Six of these carry a servo motor's three phases, earth and brake supply from the cable's plug to the leads inside, which makes 300,000 a year. Measured up from the socket's underside, the plastic that holds each one reaches from 1.6 to 3.2 mm; above it the plug's spring contact grips a 1 mm round pin, below the shroud's rim at 7.5 mm, and beneath it a lead is soldered on, with a sleeve over it on four of the six. The current is 2.4 A, with 7.8 A for seconds, and neither plugging nor unplugging may shift the contact.

The plug fixes the diameter at 1 mm. Brass C260 carries the peak at 7.8 / 0.785 = 10 A/mm2, and can be headed from wire of that size with no turning. A gold flash of 0.4 µm over 2 µm of nickel keeps the contact resistance low; without the nickel, zinc and copper from the brass would work through the gold and tarnish.

Pushing and pulling both load the joint with the plastic, so a collar 1.6 mm across and 0.5 mm thick is headed on. It starts at 2.15 mm and has 0.55 mm of plastic above and below.

The tip ends at 6.5 mm, 1 mm below the rim, so a plug laid across the rim doesn't bend it. Its last 0.5 mm narrows to 0.56 mm to open the plug's spring. The tail runs down to -0.6 mm, which leaves 2.2 mm of bare pin for the solder joint and, where there is one, its sleeve.

The part in CadQuery (millimetres):

```python
"""Power contact."""

import cadquery as cq

POWER_PIN = (1, -0.6, 2.15, 6.5)


def contact_profile(d, tail, collar_at, tip):
    r, collar = d / 2, 0.8 * d
    return [(0, tail), (r, tail), (r, collar_at), (collar, collar_at), (collar, collar_at + d / 2), (r, collar_at + d / 2), (r, tip - 0.5 * d), (0.28 * d, tip), (0, tip)]


contact = (
    cq.Workplane("XZ")
    .polyline(contact_profile(*POWER_PIN))
    .close()
    .revolve(360, (0, 0, 0), (0, 1, 0))
)

result = contact
```
